The tube-shaped body of a 1.5 kW servo motor holds the wound stator, carries its heat away and joins two end shields. Distances run rearward from the front face; x is right and y up, seen from the front.

- End shields: joint faces 101.5 mm apart, spigots 80.47 mm across and 6 long.
- M4 screws, reaching up to 8.5 mm in. Front: (-23.7, 40.2) and its three quarter turns. Rear: (±40.2, 23.7), (±23.7, -40.2).
- Stator: steel, 80 mm across, 51 long, starting at 25; it enters from the rear. A lug at its top, 4.85 wide, reaches R39.7 at 10.9 to 12.5 and must set its angle.
- Epoxy is poured round the coils and should help to hold the stator.
- Four M6 mounting screws, heads 10 mm across, pass outside on a 100 mm circle at 45°.
- Stay inside the 89.4 mm square flange.
- Torque 7.91 N m; case up to 115 °C, when a stall opens the thermal switch; 10,000 a year.

The section is constant apart from the bores and one slot, so it is extruded in 6063-T6, sawn, bored, slotted and tapped.

Four flats 57 mm wide carry the M4 threads. Between them the outside drops to R44, which clears the mounting screw heads by 1 mm and leaves a 4 mm wall round the stator.

The stator is shrunk in. Its seat is 79.88 to 79.91 mm; at 115 °C the aluminium outgrows the steel by 0.084 mm, so only 0.006 mm of grip remains at the seat's upper limit. To back that up, the epoxy fills seven round flutes and a 3 mm wide groove in front of the stator.

The flutes are extruded full length, and boring the seat to at least R39.94 removes them behind the shoulder at 25 mm. The extrusion can be a few tenths out, so they reach only R39.55, which leaves 0.39 mm to spare. Flutes out to R39.93 would have 0.01 mm, and shallow traces would stay in the seat. At 0.35 mm deep they still hold: 7.91 N m is about 200 N at the bore, and on seven flanks some 13 mm long it presses the epoxy with about 6 N/mm², which is little for it.

The lug needs a truer fit than an extruded flute can give, so a slot is cut through the top flute after boring, 5 mm wide and out to 39.9 mm from the axis, from the front into the undercut. It gives the lug 0.15 mm of play in width and 0.2 mm at its tip. The flute there is only 2.9 mm wide, so the cut has 1 mm to take on each side and leaves nothing of it. An undercut lets the stator's edge reach its shoulder. Registers of 80.5 mm at both ends centre the shields.

The part in CadQuery (millimetres):

```python
"""Housing. Its front face is z = 0 and Z points forward, so distances rearward are negative.

STACK_FRONT alone is measured from the front flange's mounting face, which lies FLANGE_T further forward.
"""

from math import radians, tan
import cadquery as cq

FLANGE_T = 10
BODY_HALF, RIB_HALF, CHANNEL_R, HOUSING_L = 44.2, 28.5, 44, 101.5
RIB_ROUND, CHANNEL_ROUND = 1.5, 3
PANEL_HALF, GROOVE_AT, GROOVE_END, GROOVE_DEPTH = 11, 16, 19, 3
PORT_ALONG, PORT_OUT = 23.7, 40.2
FRONT_SCREWS = [(-PORT_ALONG, PORT_OUT), (-PORT_OUT, -PORT_ALONG), (PORT_ALONG, -PORT_OUT), (PORT_OUT, PORT_ALONG)]
REAR_SCREWS = [(-PORT_OUT, PORT_ALONG), (-PORT_ALONG, -PORT_OUT), (PORT_ALONG, -PORT_OUT), (PORT_OUT, PORT_ALONG)]
HOUSING_BORE, REGISTER_D, REGISTER_L = 78.4, 80.5, 7
LOCK_FLUTES, LOCK_FLUTE_R, LOCK_FLUTE_DEPTH = 8, 3, 0.35  # the potting fills them and keys the stator
LOCK_GROOVE_DEPTH, LOCK_GROOVE_FROM, LOCK_GROOVE_W = 1, 5, 3  # likewise along the axis; from the stack's front
CLOCK_W, CLOCK_OUT = 5, 39.9  # a slot cut through the top flute, which takes the stator's lug
RELIEF_DEPTH, RELIEF_W = 0.4, 1.5  # undercut, so that the stator's edge reaches its shoulder
BODY_TAP = (4, 0.7, 10, 12)
DRILL_POINT = 140
STATOR_D = 80
SHRINK = 0.09
STACK_FRONT = -35
STATOR_SEAT_R, STATOR_STOP = (STATOR_D - SHRINK) / 2, STACK_FRONT + FLANGE_T
REGISTER = [(REGISTER_D / 2 + 0.5, 0), (REGISTER_D / 2, -1), (REGISTER_D / 2, -REGISTER_L)]
HOUSING_FRONT_BORE = [*REGISTER, (HOUSING_BORE / 2, -REGISTER_L - 1)]
HOUSING_REAR_BORE = [*[(r, -HOUSING_L - z) for r, z in REGISTER], (STATOR_SEAT_R, -HOUSING_L + REGISTER_L + 1),
                     (STATOR_SEAT_R, STATOR_STOP), (HOUSING_BORE / 2, STATOR_STOP)]


def turned(points):
    """A solid turned about the Z axis, from points (radius, z) of half its section."""
    return cq.Workplane("XZ").polyline(points).close().revolve(360, (0, 0, 0), (0, 1, 0))


def band(r0, r1, z0, z1):
    return turned([(r0, z0), (r1, z0), (r1, z1), (r0, z1)])


def bored(face):
    """The room between a turned face and the axis."""
    return turned([(0, face[0][1]), *face, (0, face[-1][1])])


def tapped(tap):
    """The room of a blind tapped hole that runs down from z = 0."""
    d, pitch, thread, drilled = tap
    core = (d - pitch) / 2
    return turned([(0, 0), (d / 2, 0), (d / 2, -thread), (core, -thread), (core, -drilled),
                   (0, -drilled - core / tan(radians(DRILL_POINT / 2)))])


def reach(edge):
    """How far out an edge along Z lies, in X or Y."""
    center = edge.Center()
    return max(abs(center.x), abs(center.y))


def housing_body():
    """The extrusion's outside: a tube with four flats, channels for the mounting screws and grooved sides."""
    body = (
        cq.Workplane("XY").circle(CHANNEL_R).extrude(-HOUSING_L)
        .union(cq.Workplane("XY").rect(2 * BODY_HALF, 2 * RIB_HALF).extrude(-HOUSING_L))
        .union(cq.Workplane("XY").rect(2 * RIB_HALF, 2 * BODY_HALF).extrude(-HOUSING_L))
    )
    body = body.edges("|Z").filter(lambda e: reach(e) < BODY_HALF - 1).fillet(CHANNEL_ROUND)
    body = body.edges("|Z").filter(lambda e: reach(e) > BODY_HALF - 0.01 and
                                   min(abs(e.Center().x), abs(e.Center().y)) > RIB_HALF - 0.01).fillet(RIB_ROUND)
    for side in (1, -1):
        for way in (1, -1):
            groove = (
                cq.Workplane("XY")
                .polyline([(side * BODY_HALF, way * PANEL_HALF), (side * (BODY_HALF - GROOVE_DEPTH), way * GROOVE_AT),
                           (side * BODY_HALF, way * GROOVE_END)])
                .close()
                .extrude(-HOUSING_L)
            )
            body = body.cut(groove)
    return body.edges("|Z").filter(lambda e: abs(e.Center().y) < GROOVE_END + 1).fillet(0.6)


def housing_bore():
    """The extrusion's inside; its flutes are left only in front of the stator's shoulder."""
    flutes = (
        cq.Workplane("XY")
        .polarArray(HOUSING_BORE / 2 + LOCK_FLUTE_DEPTH - LOCK_FLUTE_R, 0, 360, LOCK_FLUTES)
        .circle(LOCK_FLUTE_R)
        .extrude(-HOUSING_L)
    )
    return cq.Workplane("XY").circle(HOUSING_BORE / 2).extrude(-HOUSING_L).union(flutes)


def lock_groove(stack_front):
    start = stack_front + LOCK_GROOVE_FROM
    return band(HOUSING_BORE / 2 - 1, HOUSING_BORE / 2 + LOCK_GROOVE_DEPTH, start, start + LOCK_GROOVE_W)


# slotted from the front; the tool stops in the undercut
clock_slot = (
    cq.Workplane("XY", origin=(0, 0, STATOR_STOP - RELIEF_W / 2))
    .box(CLOCK_W, CLOCK_OUT, RELIEF_W / 2 - STATOR_STOP, centered=(True, False, False))
)

housing = (
    housing_body()
    .cut(housing_bore())
    .cut(lock_groove(STATOR_STOP))
    .cut(bored(HOUSING_FRONT_BORE))
    .cut(bored(HOUSING_REAR_BORE))
    .cut(band(0, STATOR_SEAT_R + RELIEF_DEPTH, STATOR_STOP - RELIEF_W, STATOR_STOP))
    .cut(clock_slot)
)

front_tap = tapped(BODY_TAP)
rear_tap = front_tap.rotate((0, 0, 0), (1, 0, 0), 180)
for x, y in FRONT_SCREWS:
    housing = housing.cut(front_tap.translate((x, y, 0)))
for x, y in REAR_SCREWS:
    housing = housing.cut(rear_tap.translate((x, y, -HOUSING_L)))

result = housing
```
